A fuse switch that hangs on three horizontal busbars needs the piece that closes its housing from behind and hooks it on the bars; 50,000 are needed a year. From the middle of the bars' front face (x right, y rearward, z up), the 10 mm thick bars have their upper edges at z 72.5, 12.5 and -47.5, sprung copper feet 12 mm wide must reach them at x -7.5, 0 and -7.5, a latch slides through within x 3.2 to 18.5, z -80.5 to -50, and the housing offers an opening 48.4 mm wide (43.4 below z -44.7) and 190.4 high at y -24, with a recess at each end 43.2 mm wide and out to z ±99.6, side windows at z 79.3 and -29.3 and four bosses for 2.9 mm screws. Bars 5 mm thick must fit too, with a spacer in each hook, held by a peg and a tail 6 mm wide. The feet are the ends of copper straps, L1 to L3 from the top. The plate also holds L3's strap and three outgoing ones from behind, at y -40, and stops three terminal frames at x -14.8, 0 and 14.8, z -90.1, at y -37.2. The unit is pressed on and slid down, each foot then pushes its bar with 85 N, and a hand pulls the front with up to 200 N at z 83.

The pull acts above the top bar, so the top hook takes about 200 × 131 / 120 = 218 N, plus 85 N from its foot: some 300 N.

Fifty thousand a year and live copper on all sides call for a moulding in flame-retardant PA6-GF30. The plate is 2 mm thick. The hooks reach 9.7 mm down behind the bars, and their faces slope back by 8.5° as a lead-in, so sliding the unit down draws the bars against the feet. Two side slides core the hooks and leave a 2 mm web in the middle.

Each foot runs in a well 13.4 mm wide, 0.5 to 0.7 mm clear at each side. The well's tower ends 0.5 mm short of the bar, so plastic surrounds the live foot nearly all the way. Ribs on the front hold the straps in place. Four sprung arms catch in the side windows, and the screws back them up. The hooks' strength is to be tested.

The model, in FreeCAD:

```python
"""Rear plate."""

import math

import FreeCAD as App
import Part
from FreeCAD import Vector

DRAFT, WALL, SHEET = 0.5, 1.8, 1.6  # draft angle; walls of the housing and the towers; ribs and sprung arms
HALF_W, LOW_W, HALF_H, STEP_Z = 26, 23.5, 97, -46.5  # the housing's outside; below the step it is narrower
BACK = -24
SNAP_WINDOW = (4.5, 2.6)
PLATE_SNAP_Y = -32.2
PLATE_SNAPS = (79.3, -29.3)
BARB = 0.5
REAR_WALLS = -34
SCREWS = ((0, 88), (0, 28), (-5.2, -26.3), (4, -61.3))
SCREW_BOSS = 6.4
IN_W, IN_LOW, IN_H = HALF_W - WALL, LOW_W - WALL, HALF_H - WALL
BAR_PITCH = 60
BAR_TOP = 12.5
THICK_BAR = 10
BAR_TOPS = (BAR_TOP + BAR_PITCH, BAR_TOP, BAR_TOP - BAR_PITCH)
HOOK_W, HOOK_Y, HOOK_DROP, HOOK_ROOT = (14.5, 8.1, 14.5), 22.5, 9.7, 3
PLATE_F, TOWER_Y, WELL_W = -26, -0.5, 13.4
LEAD_IN = ((0, -1.5), (1.1, 0.8 - HOOK_DROP), (1.8, -HOOK_DROP))  # of the faces that bear on the bar
HOOK = ((TOWER_Y - 1, 0), (THICK_BAR, 0), *[(THICK_BAR + y, z) for y, z in LEAD_IN], (HOOK_Y, -HOOK_DROP), (HOOK_Y, HOOK_ROOT, 3), (TOWER_Y - 1, HOOK_ROOT))
HOOK_POCKET = ((12.7, -8), (21.1, -8), (21.1, 1.4, 1.6), (11.6, 1.4))
FEET = ((-7.5, 65.7), (0, 4.1), (-7.5, -58))  # where the pressure springs stand
LATCH_X = (3.2, 13)
LATCH_Z = (-80.5, -50)
LATCH_NECK = (8.8, -66)
LATCH_TAB = (18.5, -58)
TAIL_W = 6
SPACER_PEG = (-4.3, -2.2)
SPACER_TAIL = (-9.3, -8)
TERMINAL_PITCH = 14.8
TERMINAL_Z = -90.1
TONGUE_Y = -55
CABLE_H = 11
CAGE_FLOOR = 3.8
TERMINALS = (-TERMINAL_PITCH, 0, TERMINAL_PITCH)
STRAP_T = 3
STRAP_Y = -43
LEG_DROP = 31.1
CAGE_WINDOW = (-0.3, STRAP_T + CABLE_H)  # the opening in a terminal frame, from TONGUE_Y rearward
FORK_X = (13, 21.4)


def box(u0, u1, v0, v1):
    return (u0, v0), (u1, v0), (u1, v1), (u0, v1)


def moved(outline, du, dv):
    return [(u + du, v + dv, *r) for u, v, *r in outline]


def both(*outlines):
    return [[(side * u, *rest) for u, *rest in outline] for outline in outlines for side in (1, -1)]


def whole(half):
    """The symmetric outline of which this is the right half."""
    return [(-u, *rest) for u, *rest in reversed(half) if u] + [point for point in half if point[0]]


def depth(y):
    """The plane at y, with u along x, v along z and its normal along -y."""
    return App.Placement(Vector(0, y, 0), App.Rotation(Vector(1, 0, 0), 90))


def section(x):
    """The plane at x, with u along y, v along z and its normal along x."""
    return App.Placement(Vector(x, 0, 0), App.Rotation(Vector(1, 1, 1), 120))


def level(z):
    return App.Placement(Vector(0, 0, z), App.Rotation())


def shrunk(outline, d):
    """The outline with its sides moved in by d; its rounded corners keep their centres."""
    corners = [Vector(u, v, 0) for u, v, *_ in outline]
    following = corners[1:] + corners[:1]
    area = sum(a.cross(b).z for a, b in zip(corners, following))
    up = Vector(0, 0, math.copysign(1, area))
    points = []
    for i, corner in enumerate(corners):
        n0 = up.cross(corner - corners[i - 1]).normalize()
        n1 = up.cross(following[i] - corner).normalize()
        p = corner + (n0 + n1) * (d / (1 + n0.dot(n1)))
        points.append((p.x, p.y, *[radius - d for radius in outline[i][2:]]))
    return points


def wire(outline, height):
    """The outline at a height over XY. Its first corner is a sharp one."""
    corners = [Vector(u, v, height) for u, v, *_ in outline]
    following = corners[1:] + corners[:1]
    edges = []
    at = corners[0]
    for i in range(1, len(corners)):
        corner = corners[i]
        if len(outline[i]) == 3:
            radius = outline[i][2]
            before = (corners[i - 1] - corner).normalize()
            after = (following[i] - corner).normalize()
            half = before.getAngle(after) / 2
            start = corner + before * (radius / math.tan(half))
            end = corner + after * (radius / math.tan(half))
            middle = corner + (before + after).normalize() * (radius / math.sin(half) - radius)
            edges.append(Part.LineSegment(at, start).toShape())
            edges.append(Part.Arc(start, middle, end).toShape())
            at = end
        else:
            edges.append(Part.LineSegment(at, corner).toShape())
            at = corner
    edges.append(Part.LineSegment(at, corners[0]).toShape())
    return Part.Wire(edges)


def prism(plane, amount, *outlines, lean=0.0):
    """Extrudes outlines (u, v, corner radius if any) from a plane. With lean, the draft, they narrow on their way; if it is negative they widen."""
    solids = []
    for outline in outlines:
        if lean:
            end = shrunk(outline, abs(amount) * math.tan(math.radians(lean)))
            solid = Part.makeLoft([wire(outline, 0), wire(end, amount)], True, True)
        else:
            solid = Part.Face(wire(outline, 0)).extrude(Vector(0, 0, amount))
        solid.Placement = plane
        solids.append(solid)
    return solids


def rib(y0, y1, *outlines, lean=DRAFT):
    """Outlines (x, z), drafted from y0 to y1."""
    return prism(depth(y0), y0 - y1, *outlines, lean=lean)


def across(half, *outlines, lean=0.0):
    """Outlines (y, z), from the middle to both sides."""
    return [solid for side in (1, -1) for solid in prism(section(0), side * half, *outlines, lean=lean)]


def snap_arms(x, z, root, catch, reach, width=5.0, barb_w=2.2):
    """A springy arm at each side, from the depth root; its barb stands out to reach and bears at the depth catch."""
    way = 1 if catch > root else -1
    tip = catch + way * 2.5
    arm = rib(root, tip, box(x - SHEET, x + 1, z - width / 2, z + width / 2))[0]
    arm = arm.cut(prism(level(z - width), 2 * width,
                        ((x, root), (x + 0.01 * abs(catch - root), catch), (x, tip), (x + 2, tip), (x + 2, root))))
    arm = arm.fuse(prism(level(z - barb_w / 2), barb_w,
                         ((x - 0.5, catch), (reach, catch), (reach, catch + way * 0.4), (x, tip), (x - 0.5, tip))))
    return [arm, arm.mirror(Vector(0, 0, 0), Vector(1, 0, 0))]


def inside(gap=0.0):
    """The housing's inner outline."""
    return whole(((IN_W - gap, IN_H - gap), (IN_W - gap, STEP_Z + WALL + gap), (IN_LOW - gap, STEP_Z + WALL + gap), (IN_LOW - gap, gap - IN_H)))


def widened(x0, x1, z0, z1, gap):
    return box(x0 - gap, x1 + gap, z0 - gap, z1 + gap)


def latch_outline(gap=0.0):
    return (widened(*LATCH_X, LATCH_Z[0], LATCH_NECK[1], gap), widened(LATCH_NECK[0], LATCH_X[1], *LATCH_Z, gap),
            widened(LATCH_NECK[0], *LATCH_TAB, LATCH_Z[1], gap))


SCREW_SHAFT = moved(box(-SCREW_BOSS / 2, SCREW_BOSS / 2, -SCREW_BOSS / 2, SCREW_BOSS / 2), *SCREWS[-1])
SPACER_SEATS = [moved(box(-TAIL_W / 2 - 0.3, TAIL_W / 2 + 0.3, z0 - 0.2, z1 + 0.2), 0, top) for top in BAR_TOPS for z0, z1 in (SPACER_PEG, (-HOOK_DROP, SPACER_TAIL[1]))]

wells = [box(x - WELL_W / 2, x + WELL_W / 2, top - drop, top) for (x, _), top, drop in zip(FEET, BAR_TOPS, (LEG_DROP + 2.1, LEG_DROP + 2.1, 21.6))]
towers = [box(well[0][0] - WALL, half + 0.4, well[0][1] - WALL, top + HOOK_ROOT + 0.4) for well, half, top in zip(wells, HOOK_W, BAR_TOPS)]

sheet, ends = rib(PLATE_F, BACK, inside(0.1), box(-FORK_X[1] + 0.1, FORK_X[1] - 0.1, -HALF_H - 0.5, HALF_H + 0.5), lean=0)
plate = sheet.fuse(ends)
# A tower for each foot, a guide for the latch, a shaft for the lowest screw
plate = plate.fuse(rib(BACK, TOWER_Y, *towers, box(1, HOOK_W[2] + 0.4, LATCH_Z[0] - 2.3, LATCH_TAB[1])))
plate = plate.cut(rib(PLATE_F, TOWER_Y, *wells, box(1, HOOK_W[0] - 1.4, wells[0][0][1], BAR_TOPS[0]), *latch_outline(0.25)))
plate = plate.cut(rib(PLATE_F, TOWER_Y - 2, box(1, HOOK_W[2] - 1.4, BAR_TOPS[2] - 0.6, BAR_TOPS[2] + 1.6), box(1, LATCH_NECK[0] - 1.8, -56.5, BAR_TOPS[2])))
plate = plate.cut(rib(TOWER_Y, BACK, SCREW_SHAFT))
plate = plate.cut(prism(section(wells[2][0][0]), WELL_W, moved(((PLATE_F, 2.6), (PLATE_F, -1), (PLATE_F + 3.4, -1)), 0, BAR_TOPS[2])))
# Hooks, cored from both sides, with a hole for the spacer's peg and a channel for its tail
for half, top in zip(HOOK_W, BAR_TOPS):
    plate = plate.fuse(across(half, moved(HOOK, 0, top), lean=DRAFT))
    for side in (1, -1):
        plate = plate.cut(prism(section(side), side * half, moved(HOOK_POCKET, 0, top), lean=-DRAFT))
plate = plate.cut(rib(HOOK_Y, THICK_BAR, *SPACER_SEATS))
# Ribs that carry the straps, part L3 from L2 and stop the terminal frames
plate = plate.fuse(rib(PLATE_F, STRAP_Y + STRAP_T, box(8, 17, 78, 79.6), box(-20, -9.5, 10, 11.6), box(-20, -9.5, 1, 2.6), box(8.6, 10.1, -25.4, 2.5), box(8.6, 10.1, 10, 16),
                       *both(box(14.5, 20, -75.6, -74)), box(-0.6, 2.7, -69.2, -67.6), box(-5, 2.7, -76.8, -75.2)))
plate = plate.fuse(rib(PLATE_F, REAR_WALLS + 0.2, box(-11, 9.5, -22.8, -21.3), box(8.6, 10.1, 2, 10.5)))
plate = plate.fuse(rib(PLATE_F, TONGUE_Y + CAGE_WINDOW[1] + CAGE_FLOOR, *[moved(box(-4, 4, -SHEET / 2, SHEET / 2), x, TERMINAL_Z) for x in TERMINALS]))
for z in PLATE_SNAPS:
    plate = plate.fuse(snap_arms(IN_W - 0.1, z, PLATE_F, PLATE_SNAP_Y + SNAP_WINDOW[0] / 2 - 0.1, IN_W + BARB))
plate = plate.cut([Part.makeCylinder(1.6, 2 * (BACK - PLATE_F), Vector(x, PLATE_F, z), Vector(0, 1, 0)) for x, z in SCREWS])

result = plate.removeSplitter()
Part.show(result)
```
